- Job: close the triangular opening beside a drive chain, between a chassis rail and the sloping roof over the chain, so that no hand or splash gets in.
- Datum: distances run from the wheel axle toward the drive; heights are from the rail's top.
- Roof: its underside rises straight from 85 mm at height -4.5 to 288 mm at height 124.5. Its edge lies in the plane of the rail's inner face.
- Removable cover: begins at 290 mm, underside at height 128. Its side wall stands 16 mm outside the rail's inner face and ends 12.5 mm above the rail's top, as far as the motor's bed plate, which begins at 373 mm. It must lift off upward.
- A second chain begins at 350 mm, on the inner side of the rail.
- Load: a leaning hand. Wet, with detergent.
- 10 a year.

The opening is flat, so a flat piece closes it: 1.52 mm 304 sheet, laser cut, with no folds. It stands against the rail's inner face and laps 12 mm below the rail's top, which gives a weld seam on solid tube instead of on an edge.

The upper edge follows the roof's underside. It starts 8 mm up the slope, where the roof's underside reaches the rail's top and the opening begins. The sheet is about 12 mm high there.

At the other end it runs 40 mm past the roof, so it laps about 38 mm inside the removable cover and leaves no straight gap at the joint when seen from the side. It ends at 328 mm, 22 mm short of the second chain. Its top stays nearly 4 mm under the cover, which therefore lifts off freely. The two free corners are rounded to 5 mm for the hands that work there.

The sheet alone would not keep fingers out. Between it and the cover's side wall a slot 16 mm wide would stay open toward the wheel, and the second chain runs 60 mm behind its mouth, where ISO 13857 asks for 120 mm. The 12.5 mm gap under that wall would lead to the chain too. So a strip of the same metal, folded to an L, is welded to sheet and rail. One leg crosses the slot at 320 mm, 14 mm wide and as high as the sheet. The other runs from there along the rail's top to the bed plate, 52 mm long and 25 mm high, 2 mm inside the cover's wall, so the cover still lifts off. Its first 12 mm reach up to the sheet's top, which gives the press brake a flange to fold over the whole height. The gaps left to the cover are 2 mm beside the strip and nearly 4 mm above it, too narrow for a fingertip.

The model, in build123d:

```python
"""Front roof cheek. The wheel axle is at x = 0 and the drive lies toward -x; the rail's top is at z = 456.2 and its inner face at y = 63.95. The tray is the removable cover."""

import math
from collections import namedtuple
from build123d import *

UP = Vector(0, 0, 1)


def sin(degrees):
    return math.sin(math.radians(degrees))


def cos(degrees):
    return math.cos(math.radians(degrees))


Section = namedtuple("Section", "w h wall", defaults=[0])
SKIN = 1.52
PLATE_10 = 9.53
RAIL_TUBE = Section(76.2, 38.1, 2)
RAIL_Y = 83
RAIL_BOTTOM = 380
RAIL_TOP = RAIL_BOTTOM + RAIL_TUBE.w
INSIDE = RAIL_Y - RAIL_TUBE.h / 2
WHEEL_D = 560
AXLE_Z = WHEEL_D / 2
CHAIN_PITCH = 12.7
SMALL_TEETH, LARGE_TEETH = 15, 30
LINKS = {"front": 96, "rear": 160}
REDUCER_FOOT = 72
TROUGH_R = 85
TROUGH_GAP = 3
CHAIN_ROOF_Z, CHAIN_ROOF_KNEE = RAIL_TOP - 3, {"front": -85, "rear": -900}  # a roof closes each guard from above, and rises from its knee to the tray
CHEEK_LAP = (40, 12)
TRAY_X = (-860, -290)
TRAY_TOP = 586
STRIP_X, STRIP_LIP, STRIP_END = -320, -332, -372  # an L-shaped strip closes the slot beside the tray's wall: its face, and the ends of its tall flange and of its foot
STRIP_Y, STRIP_FOOT, FOLD_R = 78, 25, 2  # its outside, 2 short of the tray's wall; the foot's height; the inside radius of its fold


def pitch_radius(teeth):
    return CHAIN_PITCH / 2 / sin(180 / teeth)


def chain_span(links):
    """Centre distance of a chain, and the angle of its runs to the line of centres."""
    span = links * CHAIN_PITCH / 2
    for _ in range(8):
        slant = math.degrees(math.asin((pitch_radius(SMALL_TEETH) - pitch_radius(LARGE_TEETH)) / span))
        span = (links - SMALL_TEETH * (0.5 + slant / 180) - LARGE_TEETH * (0.5 - slant / 180)) * CHAIN_PITCH / 2 / cos(slant)
    return span, slant


DRIVE_Z = RAIL_TOP + PLATE_10 + REDUCER_FOOT
REACH = {end: math.sqrt(chain_span(links)[0] ** 2 - (DRIVE_Z - AXLE_Z) ** 2) for end, links in LINKS.items()}
DRIVE_X = -REACH["front"]
AXLE_X = {"front": 0, "rear": DRIVE_X - REACH["rear"]}


def outline(*corners):
    """Adds a polygon to the sketch; a third number rounds that corner."""
    with BuildSketch(mode=Mode.PRIVATE) as shape:
        with BuildLine():
            Polyline(*[c[:2] for c in corners], close=True)
        make_face()
        for x, y, radius in (c for c in corners if len(c) == 3):
            fillet(shape.vertices().sort_by_distance((x, y, 0))[0], radius)
    face = shape.sketch.face()
    add(face if face.normal_at().Z > 0 else -face)


def beside(line, gap):
    """The polyline that runs at a distance to the right of another."""
    points = [Vector(*p) for p in line]
    normals = [(b - a).normalized().cross(UP) for a, b in zip(points, points[1:])]
    return [tuple(p + (m + n) * (gap / (1 + m.dot(n))))[:2] for p, m, n in zip(points, normals[:1] + normals, normals + normals[-1:])]


def toward_drive(end, distance):
    """The x that lies so far from a wheel's axle toward the drive."""
    return AXLE_X[end] + distance * math.copysign(1, DRIVE_X - AXLE_X[end])


CHAIN_ROOF_END = {"front": (TRAY_X[1] + TROUGH_GAP, TRAY_TOP - 4), "rear": (TRAY_X[0] - TROUGH_GAP, TRAY_TOP - 4)}


def roof_line(end):
    """The upper face of a chain's roof seen from the side, from behind its sprocket to the tray."""
    return [(toward_drive(end, TROUGH_GAP + SKIN - TROUGH_R), CHAIN_ROOF_Z), (CHAIN_ROOF_KNEE[end], CHAIN_ROOF_Z), CHAIN_ROOF_END[end]]


end = "front"

_, knee, top = (Vector(*p) for p in beside(roof_line(end), SKIN if end == "rear" else -SKIN))
toe, inner, low = knee + (top - knee).normalized() * 8, top.X + math.copysign(CHEEK_LAP[0], top.X - knee.X), RAIL_TOP - CHEEK_LAP[1]
with BuildPart() as cheek:
    with BuildSketch(Plane.XY.offset(RAIL_TOP)):  # the strip from above, then trimmed from the side
        outline((STRIP_X, INSIDE), (STRIP_X, STRIP_Y, FOLD_R + SKIN), (STRIP_END - 1, STRIP_Y), (STRIP_END - 1, STRIP_Y - SKIN), (STRIP_X - SKIN, STRIP_Y - SKIN, FOLD_R), (STRIP_X - SKIN, INSIDE))
    extrude(amount=TRAY_TOP - RAIL_TOP)
    with BuildSketch(Plane.XZ):
        outline((STRIP_X + 1, RAIL_TOP - 1), (STRIP_X + 1, top.Y), (STRIP_LIP, top.Y, 5), (STRIP_LIP, RAIL_TOP + STRIP_FOOT, 5), (STRIP_END, RAIL_TOP + STRIP_FOOT, 5), (STRIP_END, RAIL_TOP - 1))
    extrude(amount=2 * RAIL_Y, both=True, mode=Mode.INTERSECT)
    with BuildSketch(Plane.XZ.offset(-INSIDE)):
        outline((toe.X, low), (toe.X, toe.Y), (top.X, top.Y), (inner, top.Y, 5), (inner, low, 5))
    extrude(amount=SKIN)

result = cheek.part
```
